Wanted: the body of a tie rod that keeps a picking robot's platform level.
- The two ball eyes are 525 mm apart, centre to centre, and the fitter must be able to trim this with both ends bolted on.
- Rod ends: M8 male, one right-hand and one left-hand. Each stud ends 42 mm from its eye's centre, and its last 25 mm are threaded.
- A thin lock nut, 4 mm thick, sits on each stud between the eye and the body.
- Load: up to 500 N, pull or push.
- The body must be held from turning while the nuts are locked.
- It runs in the open above food packs, so it shouldn't depend on paint.
- Quantity: 40 a year.

Push decides, since a slender rod buckles. A stainless tube 12.7 mm outside and 6.6 mm inside has a second moment of 1,184 mm⁴. Taken as 525 mm between pins, it buckles at π² × 193,000 × 1,184 / 525² = 8.2 kN, sixteen times the load.

The tube is chosen for its bore as well: 6.6 mm is just under the 6.8 mm drill for M8, so the ends are opened slightly and tapped, with no plugs or welds. One end is right-hand and the other left-hand, so turning the body changes the length.

The body is 473 mm long and starts 26 mm from each eye. That leaves room for the nut and puts 16 mm of stud in the thread, two diameters. The threads are 20 mm deep, which leaves some travel for trimming. A 4 mm cross hole, 30 mm from one end and clear of the thread, takes a bar to hold the rod. Bare stainless needs no coating.

CAD program (build123d, mm):

```python
"""Long rod."""

import math
from build123d import *

FORE_L = 525
LEAD_IN = 0.4  # chamfer on seats, pilots and shaft ends
DRILL_POINT = 140
PITCH = {3: 0.5, 4: 0.7, 5: 0.8, 6: 1, 8: 1.25}
TAP_DRILL = {3: 2.5, 4: 3.3, 5: 4.2, 6: 5, 8: 6.8}
ROD_D, ROD_BORE = 12.7, 6.6  # seamless tube 1/2 x 0.12 inch
ROD_START, ROD_TAP = 26, 20
TOMMY_D, TOMMY_AT = 4, 30  # cross hole for a bar that holds the rod while its nuts are locked
EYE_BORE = 8
CUT = Mode.SUBTRACT
UNDER = Rot(180, 0, 0)


def section(*points):
    """Half the section of a turned piece, from (diameter, z) corners."""
    with BuildSketch(Plane.XZ) as half:
        Polygon(*[(d / 2, z) for d, z in points], align=None)
    return half.sketch


def round_bar(d, z0, z1, mode=Mode.ADD):
    with Locations((0, 0, (z0 + z1) / 2)):
        Cylinder(d / 2, abs(z1 - z0), mode=mode)


def cut_turned(*points):
    with BuildPart(mode=Mode.PRIVATE) as cutter:
        revolve(section(*points), axis=Axis.Z)
    add(cutter.part, mode=CUT)


def point_of(d):
    return d / 2 / math.tan(math.radians(DRILL_POINT / 2))


def drill_depth(thread, depth):
    return depth + 1.6 * PITCH[thread]


def tapped(thread, depth):
    """A blind thread, with the tap drill running on below it."""
    core, floor = TAP_DRILL[thread], drill_depth(thread, depth)
    cut_turned((0, 0), (thread, 0), (thread, -depth), (core, -depth), (core, -floor), (0, -floor - point_of(core)))


def on_edge(origins, normal):
    return Locations(*[Location(Plane(origin, z_dir=normal)) for origin in origins])


between_eyes = FORE_L

length = between_eyes - 2 * ROD_START
with BuildPart() as rod:
    round_bar(ROD_D, 0, length)
    chamfer(rod.edges().filter_by(GeomType.CIRCLE), LEAD_IN)
    round_bar(ROD_BORE, 0, length, CUT)
    with Locations(UNDER, Pos(Z=length)):
        tapped(EYE_BORE, ROD_TAP)
    with on_edge([(ROD_D / 2, 0, TOMMY_AT)], (1, 0, 0)):
        Hole(TOMMY_D / 2)

result = rod.part
```
